- The lower part of a motor's 90 mm ball, which rolls on fixed supports. Datum: ball centre, z up along the shaft.
- Supports: six 8 mm steel balls, 33° from straight down. The ball tilts up to 34.5°. Each presses with up to 12 N under the rotor's weight, and 40 N at worst.
- Iron core: six teeth, 18 × 18 mm, centred on z = 0 and reaching R45; root diameter 60 mm. Below z = −9 it has a centring register, 56.03 mm in diameter and 3 mm long.
- Cap above: seam just over the teeth, with a 78 mm socket 3.5 mm deep.
- Stem on the axis: M6, 11 mm long with its relief, shouldered at z = −27.
- A hub of 28 mm diameter reaches down to z = −20. Its M3 set screw, at z = −14, needs a key from outside.
- The rotor must hang low, to offset over half of a 0.18 N·m payload moment.
- No flux may bypass the core. 5 a year.

This part is both bearing surface and counterweight, so it is thick and of dense, non-magnetic stainless 316. It is turned, then slotted and ground.

The cavity has a radius of 31.5 mm, which leaves a 13 mm wall, and a flat floor at z = −27 with almost 18 mm of steel below it. That puts weight under the centre and gives depth for the M6 thread.

An 8 mm ball under 12 N presses at about 1.2 GPa, and at nearly 1.9 GPa under 40 N. Bare 316 would dent, so the sphere is made to R44.75 and gets 0.25 mm of hard chrome. The 40 N case still needs a test.

The core's register is pressed into a 56 mm seat. The slots are 18.4 mm wide, so the teeth lie free and only the register centres them.

At full tilt the supports reach z = −17.2. The 3.4 mm key hole ends at −15.7, just clear of their track. A 77.94 mm lip centres the cap.

The model, in OpenSCAD:

```openscad
/*
Rotor bowl. The lower part of the ball. The core is pressed into its seat, down to the shoulder, and the teeth lie free in its six slots.
It is drawn without its chrome, which is ground and lapped flush with cap and teeth, and lies on the supports.
*/

$fn = 144;

EPS = 0.01;
LEAD_IN = 0.5;
DRILL_POINT = 118;
BALL_R = 45;
TEETH = 6;
TOOTH_W = 18;
CORE_H = 18;
REGISTER_D = 56;
BOWL_CAVITY_R = 31.5;
CAVITY_Z = 27;
BOWL_BORE = 62;
CHROME_T = 0.25;  // the hard face that the supports roll on; it brings the bowl up to the ball's radius
LIP_D = 78;
LIP_H = 3;
LIP_PLAY = 0.06;
SLOT_PLAY = 0.4;  // a tooth has the slot's play in width and in height
SET_SCREW_Z = -14;
SET_SCREW_TURN = 90;
KEY_HOLE_D = 3.4;
STEM_TIP_THREAD = 6;
STEM_TIP_PITCH = 1;
BOWL_DRILLED = 14.5;
BOWL_TAPPED = 12.5;

BOWL_R = BALL_R - CHROME_T;
CORE_Z = CORE_H / 2;
SEAM_Z = (CORE_H + SLOT_PLAY) / 2;

lip = (LIP_D - LIP_PLAY) / 2;
bore = BOWL_BORE / 2;
seat = REGISTER_D / 2;
top = SEAM_Z + LIP_H;

function point_depth(d) = d / 2 / tan(DRILL_POINT / 2);

// Points on an arc around the ball's centre.
function arc(r, from, to, steps) =
    [for (i = [0:steps]) let (a = from + (to - from) * i / steps) r * [cos(a), sin(a)]];

// A blind hole that runs down from z = 0 and ends in the drill's point.
module drilled(d, depth, thread, thread_depth) {
    rotate_extrude()
        polygon([
            [0, EPS],
            [thread / 2, EPS],
            [thread / 2, -thread_depth],
            [d / 2, -thread_depth],
            [d / 2, -depth],
            [0, -depth - point_depth(d)]
        ]);
}

module body() {
    rotate_extrude()
        polygon(concat(
            arc(BOWL_R, -90, asin(SEAM_Z / BOWL_R), 40),
            [
                [lip, SEAM_Z],
                [lip, top - LEAD_IN],
                [lip - LEAD_IN, top],
                [bore, top],
                [bore, -CORE_Z],
                [seat + LEAD_IN, -CORE_Z],
                [seat, -CORE_Z - LEAD_IN]
            ],
            arc(BOWL_CAVITY_R, -acos(seat / BOWL_CAVITY_R), -asin(CAVITY_Z / BOWL_CAVITY_R), 14),
            [[0, -CAVITY_Z]]
        ));
}

module slots() {
    for (i = [0:TEETH - 1])
        rotate([0, 0, i * 360 / TEETH])
            translate([BALL_R / 2, -(TOOTH_W + SLOT_PLAY) / 2, -SEAM_Z])
                cube([BALL_R, TOOTH_W + SLOT_PLAY, 2 * SEAM_Z + LIP_H + EPS]);
}

difference() {
    body();
    slots();
    translate([0, 0, -CAVITY_Z])
        drilled(STEM_TIP_THREAD - STEM_TIP_PITCH, BOWL_DRILLED, STEM_TIP_THREAD, BOWL_TAPPED);
    translate([0, 0, SET_SCREW_Z])
        rotate([0, 90, SET_SCREW_TURN])
            cylinder(d = KEY_HOLE_D, h = BALL_R);
}
```
